The tank of a spraying multicopter is gripped to four landing legs. At each leg an inner half belongs to the tank; this part is the outer half.

Origin: the leg's axis at the height of the screws; x points away from the tank.

- Leg: 20 mm coated tube, leaning 22.5° from vertical, its foot outward.
- The inner half stops 0.5 mm short of the leg's mid-plane.
- Two horizontal M5 x 50 screws pass the leg, 15.5 mm to either side of its axis. Their threads in the tank start at x = -24.9 and are 12 mm deep.
- The tank shrinks unevenly, so the threads may stray by 0.7 mm.
- A landing pushes the tank down with 220 N at each leg, which must not slip.
- Spray, sun, rinsing.
- 400 a year.

The screws are level while the leg leans by 22.5°, so a plain clamp half would give their heads a sloping seat. I add two 12 mm bosses whose faces stand square to the screws at x = 13. With a 1 mm washer, 11 mm of thread engages.

The shell round the leg is 24 mm long with a 4 mm wall, and a flange 44 x 23 mm ties the bosses to it. It too stops 0.5 mm short of the mid-plane, so 1 mm stays open and the screws squeeze the leg, not the two halves. Holes of 6.6 mm let the screws follow threads that stray by up to 0.8 mm.

The legs spread downward, so a sinking tank pulls the caps against them. Even without friction, 220 N / tan 22.5° = 531 N holds it, or 266 N a screw.

Leaning bosses on a curved shell suit printing in nylon powder, which needs no mould. Nylon creeps, so the screws are checked at service.

The model, in CadQuery:

```python
"""Saddle cap. The tank's two screws draw it onto the leg."""

import math
import cadquery as cq

LEG_D = 20
LEG_LEAN = 22.5
SADDLE_HOLE = 6.6
SADDLE_W = 43
SADDLE_H = 32
SADDLE_SCREW = 15.5
SADDLE_CAP = 13

LEAN = math.radians(LEG_LEAN)
LEG_PLANE = cq.Plane((0, 0, 0), (0, 1, 0), (math.sin(LEAN), 0, -math.cos(LEAN)))
SADDLE_PLANE = cq.Plane((0, 0, 0), (0, 1, 0), (math.cos(LEAN), 0, math.sin(LEAN)))

screws = cq.Workplane("YZ", origin=(SADDLE_CAP, 0, 0)).pushPoints(
    [(-SADDLE_SCREW, 0), (SADDLE_SCREW, 0)]
)
flange = cq.Sketch().rect(SADDLE_W + 1, 23).vertices().fillet(4)
below = cq.Workplane(SADDLE_PLANE).workplane(offset=0.5).rect(100, 100).extrude(-50)

result = (
    cq.Workplane(LEG_PLANE)
    .circle((LEG_D + 8) / 2)
    .extrude(12, both=True)
    .union(screws.circle(12 / 2).extrude(-20))
    .union(cq.Workplane(SADDLE_PLANE).placeSketch(flange).extrude(6))
    .cut(below)
    .cut(cq.Workplane(LEG_PLANE).circle(LEG_D / 2).extrude(SADDLE_H, both=True))
    .cut(screws.circle(SADDLE_HOLE / 2).extrude(-20))
)
```
